Beside the tank opening of a spraying drone, the 2 mm lower frame plate is only a strip 31.5 mm wide in places, and it needs stiffening from below on both sides. With the frame's centre as datum, the strip lies between x = 108.5 and 140 mm, and the opening runs from y = -130 to 102 mm. The plate has 4.5 mm holes at x = 128 mm and y = -170, -120, -40, 40 and 90 mm; the bolts at -120 and -40 also carry cable clips on top. An arm's net lift of 150 N acts at y = 0, and its bending moment goes into this plate and the one above. Wet with chemicals in use; 600 a year.

A flat strip 31.5 x 2 mm has a second moment of area of only 21 mm⁴. An angle under it, 25 mm deep, 15 mm wide and 2 mm thick, has about 4,900 mm⁴. Taken as carrying the 150 N alone over the 232 mm beside the opening, it sees 8.7 N m, about 30 MPa, and bends 0.1 mm.

For that an extruded 6063 angle is enough; what the arm's bending adds through the plates has to be tested. It is sawn to 276 mm, drilled in a jig and anodised, with no bending or milling.

The 15 mm leg lies against the plate and holds five 4.5 mm holes, 9 mm from the angle's back. The deep leg hangs down on the side of the opening. The hole pattern is the same from either end, so one part fits left and right.

The part in build123d (millimetres):

```python
"""Side rail, drawn upside down: z = 0 lies against the plate, and the deep leg points up.

The origin, in the middle of the angle's back, stands at x = 119, y = -40 from the frame's centre.
"""

from build123d import *

CLEAR = {3: 3.4, 4: 4.5, 5: 5.5}  # clearance holes
SIDE_RAIL = (15, 25)
SIDE_RAIL_WALL = 2
SIDE_RAIL_L = 276
SIDE_RAIL_GAUGE, SIDE_RAIL_BOLTS = 9, (-130, -80, 0, 80, 130)
SHEET_T = 2


def holes(d, *places):
    """Cutters for holes through sheet, each along its place's z."""
    with BuildPart() as cutters:
        with Locations(*places):
            Cylinder(d / 2, 4 * SHEET_T)
    return cutters.part


with BuildPart() as rail:
    with BuildSketch(Plane.XZ):
        Rectangle(SIDE_RAIL[0], SIDE_RAIL_WALL, align=(Align.MIN, Align.MIN))
        Rectangle(SIDE_RAIL_WALL, SIDE_RAIL[1], align=(Align.MIN, Align.MIN))
    extrude(amount=SIDE_RAIL_L / 2, both=True)
    add(holes(CLEAR[4], *[(SIDE_RAIL_GAUGE, y) for y in SIDE_RAIL_BOLTS]), mode=Mode.SUBTRACT)

result = rail.part
```
